A plain distance piece is needed on a kart engine's crankshaft. It holds the driver pulley 22.5 mm away from the crankshaft's shoulder, so that the belt runs clear of the chain beside it.

The crankshaft is 19.05 mm in diameter, with an open keyway. The pulley's foot is flat and 64 mm across. Part of the spacer's length lies in a fixed plate's 54 mm hole and must not touch it. One 5/16 in bolt clamps the whole stack with up to 15 kN; the pulley has its own key, so the spacer isn't relied on for torque. It turns at up to 3,600 rpm, outdoors. Annual need: 50,000.

The shape is a short, thick ring with parallel ends, which a press can make complete, so it is sintered steel and blackened against rust.

The bore is 19.2 mm, an easy slide over the crankshaft. At 28 mm outside the wall is 4.4 mm, and there is 13 mm of space all round inside the plate's hole. After the chamfers each end keeps about 237 mm² of flat face, so 15 kN presses it with about 63 MPa.

Each 0.4 mm chamfer ends in a 0.2 mm flat land. Without the land, the punch that forms the chamfer would need a feather edge, which would soon chip.

CAD program (FreeCAD, mm):

```python
"""Crank spacer."""

import FreeCAD as App
import Part
from FreeCAD import Vector

crank_spacer_d, crank_spacer_bore, crank_spacer_l = 28, 19.2, 22.5


def turned(*points):
    """A solid of revolution about z through (r, z) points."""
    profile = [Vector(r, 0, z) for r, z in points]
    face = Part.Face(Part.makePolygon(profile + profile[:1]))
    return face.revolve(Vector(0, 0, 0), Vector(0, 0, 1), 360)


outside = crank_spacer_d
bore = crank_spacer_bore
length = crank_spacer_l
edge = 0.4

out, inner, land = outside / 2, bore / 2, 0.2
end = [(inner, edge), (inner + land, edge), (inner + land + edge, 0), (out - land - edge, 0), (out - land, edge), (out, edge)]

result = turned(*end, *[(r, length - z) for r, z in end[::-1]])
Part.show(result)
```
